This is the lowest and widest section of a folding light stand's column. Heights are from its lower end.

- A cast foot with a 28.5 mm socket is pressed onto the lower end. An M4 screw enters the wall radially at 6 mm and secures it. The foot closes the tube's end, but for a 4 mm vent that lets the column's air through.
- A hub with a 28.75 mm bore slides along the outside and clamps anywhere.
- A collar with a 28.7 mm socket, 14.5 mm deep, is pinched onto the upper end.
- The next section runs inside on guides 26.6 mm across. Fully down, it reaches 765 mm below the upper end.
- Packing allows 800 mm of length.
- Load: 80 N along the column, and 11 N m of bending at the hub.
- It must be black and light, and come from catalogue stock. 10,000 are needed a year.

The sliding hub and the pressed foot both want one accurate outside diameter, and the guides want a smooth round bore. Drawn 6061-T6 tube of 28.6 mm gives both without machining. The hub then has 0.15 mm of play, and the foot grips by 0.1 mm.

A wall of 0.85 mm would leave a 26.9 mm bore and give the guides 0.3 mm of play, but it is not a catalogue wall at this diameter. The nearest is 0.035 inch, so the wall is 0.89 mm: the bore is 26.82 mm, and the guides run with 0.22 mm of play. It is strong enough: 11 N m on a section modulus of 521 mm³ is 21 MPa, against a yield of about 276.

The length is 775 mm, which keeps the inner section 10 mm off the closed end when it is fully down.

The only feature is a 4.5 mm hole through one wall, 6 mm from the end, which clears the M4 screw. The tube is sawn, drilled in a jig and anodised black.

The model, in CadQuery:

```python
"""Base tube."""

import math

import cadquery as cq

BASE_D = 28.6
BASE_L = 775
OUTER_WALL = 0.89  # 0.035 inch, a catalogue wall
CLEARANCE = {4: 4.5, 5: 5.5}
SPIDER_TOP = 11
SPIDER_H = 18.5
SPIDER_FLOOR = 1.5
SOCKET = SPIDER_H - SPIDER_TOP - SPIDER_FLOOR
BASE_HOLES = [(CLEARANCE[4], SOCKET, 180, 1)]


def across(z, turn):
    """The place on the axis at a height, looking outward in a direction."""
    a = math.radians(turn)
    return cq.Plane(origin=(0, 0, z), xDir=(0, 0, -1), normal=(math.cos(a), math.sin(a), 0))


d = BASE_D
wall = OUTER_WALL
length = BASE_L
holes = BASE_HOLES

piece = cq.Workplane("XY").circle(d / 2).circle(d / 2 - wall).extrude(length)
for hole, z, turn, through in holes:
    piece = piece.cut(
        cq.Workplane(across(z, turn)).circle(hole / 2).extrude(d, both=through == 2)
    )

result = piece
```
